All power, signals and air enter this robot through the back of its base, and a panel has to close that opening and hold the connectors. Take the base's middle plane and the deck as datum. The opening's frame is 122 mm wide and runs from 2.5 to 67 mm up, clear inside for 50 mm to each side, with M3 threads 55 mm to each side at heights of 23 and 51 mm. The socket's centre is 8 mm right and 33 mm up; its body is 60 × 36 mm, its flange 86 × 50 mm, and its M3 screws sit ±37 mm across and ±17 mm up from that centre. Four air unions with 8 mm threads, 9 mm hexagon heads outside and nuts 10 mm across flats inside must fit too, and the panel needs an earth point inside. A pull of 100 N on the cable acts 72 mm behind the panel. Output: 400 a year.

A flat panel with many openings is quickest as laser-cut sheet, and steel gives a sound earth. I take 2 mm DC01, 122 × 64.5 mm.

- **Fixing:** four 3.4 mm holes. The cable's pull makes 100 × 0.072 = 7.2 N m. Over 28 mm of height and two screws, that is about 130 N each, which is light for M3.
- **Socket:** the window has 0.3 mm of play all round. The sheet is too thin for good M3 threads, so four 4.2 mm holes take pressed-in nuts.
- **Air:** the unions stand in one column, 44 mm left. Their heads then clear the socket's flange, which ends at 35 mm, and their nuts just stay within the 50 mm inside the frame. A pitch of 13.5 mm leaves 2 mm between the nuts' corners.
- **Earth:** a 3 mm hole above the socket, 20 mm right and 60 mm up, takes a pressed-in stud that points inward.

CAD program (CadQuery, mm):

```python
"""Connector plate."""

import cadquery as cq

SHEET = 1.5
CLEAR = {3: 3.4}
CLINCH_HOLE = 4.2
FITTING_HOLE = 8.2
UNDERSIDE = 4
BOX = 61
BOX_REAR = -149
SILL = 67
PANEL_SCREWS = [(y, z) for y in (-55, 55) for z in (23, 51)]
PANEL_STUD = (-20, 60)
AIR_INLETS = [(44, 16 + 13.5 * k) for k in range(4)]
SOCKET_CENTRE = (-8, 33)
SOCKET_WINDOW = (60, 36)
SOCKET_SCREWS = [(y, z) for y in (-37, 37) for z in (-17, 17)]

THICKNESS = 2
CORNER = 2
WINDOW_GAP = 0.3

bottom = UNDERSIDE - SHEET
back = cq.Plane.named("YZ", origin=(BOX_REAR - THICKNESS, 0, 0))

plate = (
    cq.Workplane(back)
    .center(0, (bottom + SILL) / 2)
    .rect(2 * BOX, SILL - bottom)
    .extrude(THICKNESS)
    .edges("|X")
    .fillet(CORNER)
)

window = (
    cq.Workplane(back)
    .center(*SOCKET_CENTRE)
    .rect(SOCKET_WINDOW[0] + 2 * WINDOW_GAP, SOCKET_WINDOW[1] + 2 * WINDOW_GAP)
    .extrude(THICKNESS)
    .edges("|X")
    .fillet(CORNER + WINDOW_GAP)
)
plate = plate.cut(window)

socket_screws = [(y + SOCKET_CENTRE[0], z + SOCKET_CENTRE[1]) for y, z in SOCKET_SCREWS]
for spots, diameter in (
    (PANEL_SCREWS, CLEAR[3]),
    (AIR_INLETS, FITTING_HOLE),
    (socket_screws, CLINCH_HOLE),
    ([PANEL_STUD], 3),
):
    plate = plate.cut(cq.Workplane(back).pushPoints(spots).circle(diameter / 2).extrude(THICKNESS))

result = plate
```
